The front plate of a drone's equipment rack hangs from a flange above it at two places, and each needs a small tie. Flange and plate present upright faces in one plane, with M4 screws 28 mm apart, one directly above the other. In an 8 g landing the rack's front and its camera, about 0.65 kg together, pull with some 25 N at each side. At two per aircraft, that makes 120 a year, used outdoors in the wet.

A pull of 25 N between two screws in one plane asks for nothing more than a flat strip. It is laser-cut from 1.9 mm 6061 and anodised against the wet.

The strip is 10 mm wide with round ends, 38 mm long in all. The width comes from the screws, not the load: a button head M4 is 7.6 mm across and should bear fully on metal. Beside a 4.5 mm hole, 5.5 x 1.9 mm = 10.5 mm² remains, so the stress is only 2.4 MPa.

Each hole has 0.5 mm of clearance, which absorbs the difference between a folded flange and a cut plate. The link is the same both ways up and on both sides, so it can't be fitted wrongly.

The model, in build123d:

```python
"""Rack link."""

from build123d import *

CLEAR = {3: 3.4, 4: 4.5, 5: 5.5, 6: 6.6, 8: 8.5}


def grid(xs, ys, z=0.0):
    return [(x, y, z) for x in xs for y in ys]


def both(value):
    return (-value, value)


LINK_T = 1.9
LINK_W = 10
LINK_Z = (388, 416)

with BuildPart() as part:
    with BuildSketch():
        SlotCenterToCenter(LINK_Z[1] - LINK_Z[0], LINK_W, rotation=90)
        with Locations(*grid((0,), both((LINK_Z[1] - LINK_Z[0]) / 2))):
            Circle(CLEAR[4] / 2, mode=Mode.SUBTRACT)
    extrude(amount=LINK_T)

result = part.part
```
